Each arm of a tin robot needs a hub that joins it to the shoulder rod and is seen from the side as the shoulder's round boss. The arm is a 0.5 mm steel plate with a 3.3 mm hole; it weighs about 4 g with its forearm and hand, and must turn by hand on the hub yet stay where it is put. Counting outward from the plate's outer face, the rod's knurled end is 1.7 mm in diameter and runs from a step at -0.8 mm to 3.45 mm, and the hub must grip it without turning and hide its length. It is used indoors and touched often, and two for each robot make 200,000 a year.

Brass suits a visible boss that is left bare, and it is soft enough to rivet over a painted plate. The cap is headed hollow, pierced, and has its ribs rolled on.

The body is 5.2 mm in diameter and 3.45 mm long, so it ends flush with the rod. Its 24 ribs, 0.15 mm deep, let fingers hold it while the arm is turned.

A 3.2 mm spigot passes through the arm, and its end is rolled out to a 4 mm lip, 0.3 mm thick. Lip and body clamp the plate between them; that friction holds the arm where it is set.

The 1.62 mm bore is 0.08 mm under the rod's knurl and goes right through. The lip's end meets the rod's step at -0.8 mm, so pressing the cap home also sets the arm's place.

The part in FreeCAD (millimetres):

```python
"""Shoulder cap. Its lip is rolled over the upper arm, and clamps it against the body."""

import FreeCAD as App
import Part
from FreeCAD import Vector

ROD_L = 63.5
ROD_END_D = 1.7  # knurled ends; each cap is driven up to the step
ARM_X = 27.8
ARM_T = 0.5
CAP_D, CAP_RIBS, CAP_RIB_DEPTH = 5.2, 24, 0.15
SPIGOT_D, CAP_LIP_D, CAP_LIP_H = 3.2, 4, 0.3  # the cap is riveted through the upper arm
PRESS = 0.08  # interference of a driven fit, on the crests of a knurl
CAP_X = ARM_X + ARM_T
CAP_L = ROD_L / 2 - CAP_X


def cap_outline():
    """The straight knurl of a shoulder cap."""
    return [App.Rotation(Vector(0, 0, 1), k * 180 / CAP_RIBS).multVec(Vector(CAP_D / 2 - CAP_RIB_DEPTH * (k % 2), 0, 0)) for k in range(2 * CAP_RIBS)]


CAP_BORE = ROD_END_D - PRESS
CAP_TAIL = CAP_LIP_H * (CAP_LIP_D**2 - CAP_BORE**2) / (SPIGOT_D**2 - CAP_BORE**2)  # the lip before it is rolled over
staked = True

points = cap_outline()
cap = Part.Face(Part.makePolygon(points + points[:1])).extrude(Vector(0, 0, CAP_L))

spigot = Part.makeCylinder(SPIGOT_D / 2, ARM_T, Vector(0, 0, -ARM_T))
lip_d = CAP_LIP_D if staked else SPIGOT_D
lip_h = CAP_LIP_H if staked else CAP_TAIL
lip = Part.makeCylinder(lip_d / 2, lip_h, Vector(0, 0, -ARM_T - lip_h))
cap = cap.multiFuse([spigot, lip]).removeSplitter()

bore = Part.makeCylinder(CAP_BORE / 2, CAP_L + ARM_T + lip_h + 2, Vector(0, 0, -ARM_T - lip_h - 1))
cap = cap.cut(bore)

result = cap
Part.show(result)
```
